A clamp's arm has two parallel legs, each 3.04 mm thick, with an 8.4 mm slot between them and 14.48 mm over their outsides. The user's M8 or 5/16 inch spindle passes through the slot, and its nuts need a seat above and below that bears on both legs, slides along them and keeps them from spreading. The spindle's thrust reaches 1,670 N. The clamp ships without a spindle, and the seats must stay on the arm by themselves until one is fitted. We need 12,000 a year, cheap, and protected from rust.

Two turned-down flanges do three of the jobs: they guide the washer along the arm, hold the legs together and grip them during shipping. They are 15 mm long and folded 100 degrees, ten past square, so that their tips stand 14.40 mm apart. Over 14.48 mm of arm that is a pinch of 0.04 mm a side. The strip's thickness can vary by more, so the fitter closes the soft flanges until they grip the arm.

DC01 strip of 1.52 mm takes the tight 0.8 mm bend. One die pierces, notches, flanges and parts the piece, which suits a cheap part at 12,000 a year. The 8.4 mm hole passes both spindles. Along the arm the seat is 21 mm long with rounded ends, so it reaches well past the nut. Tumbling removes the burrs, and zinc plating follows.

The model, in CadQuery:

```python
"""Flanged washer."""

from math import cos, radians, sin
import cadquery as cq

SHEET = 3.04  # each of the arm's legs, 11 gauge
SLOT = 8.4  # passes an M8 or 5/16 inch spindle
WASHER_T, WASHER_R = 1.52, 0.8
WASHER_D, WASHER_L, WASHER_HOLE = 21.0, 15.0, 8.4
WASHER_LEG = 1.6
WASHER_FOLD = 100.0
WASHER_PINCH = 0.04
WASHER_FLAT = SLOT + 2 * (SHEET - WASHER_PINCH - WASHER_R * sin(radians(WASHER_FOLD)) - WASHER_LEG * cos(radians(WASHER_FOLD)))


def bend_point(radius, angle, leg=0):
    """A point on the bend, angle degrees round from the flat, then leg along the tangent."""
    a = radians(angle)
    return (
        WASHER_FLAT / 2 + radius * sin(a) + leg * cos(a),
        -WASHER_R + radius * cos(a) - leg * sin(a),
    )


def washer_outline():
    return (
        cq.Workplane("XY")
        .circle(WASHER_D / 2)
        .extrude(WASHER_D, both=True)
        .intersect(cq.Workplane("XY").box(WASHER_D, WASHER_FLAT, 2 * WASHER_D))
        .union(cq.Workplane("XY").box(WASHER_L, 2 * WASHER_D, 2 * WASHER_D))
    )


outer = WASHER_R + WASHER_T

washer = (
    cq.Workplane("YZ")
    .moveTo(0, WASHER_T)
    .lineTo(WASHER_FLAT / 2, WASHER_T)
    .threePointArc(bend_point(outer, WASHER_FOLD / 2), bend_point(outer, WASHER_FOLD))
    .lineTo(*bend_point(outer, WASHER_FOLD, WASHER_LEG))
    .lineTo(*bend_point(WASHER_R, WASHER_FOLD, WASHER_LEG))
    .lineTo(*bend_point(WASHER_R, WASHER_FOLD))
    .threePointArc(bend_point(WASHER_R, WASHER_FOLD / 2), (WASHER_FLAT / 2, 0))
    .lineTo(0, 0)
    .close()
    .extrude(WASHER_D, both=True)
    .mirror("XZ", union=True)
    .intersect(washer_outline())
    .cut(cq.Workplane("XY").circle(WASHER_HOLE / 2).extrude(WASHER_D, both=True))
)

result = washer
```
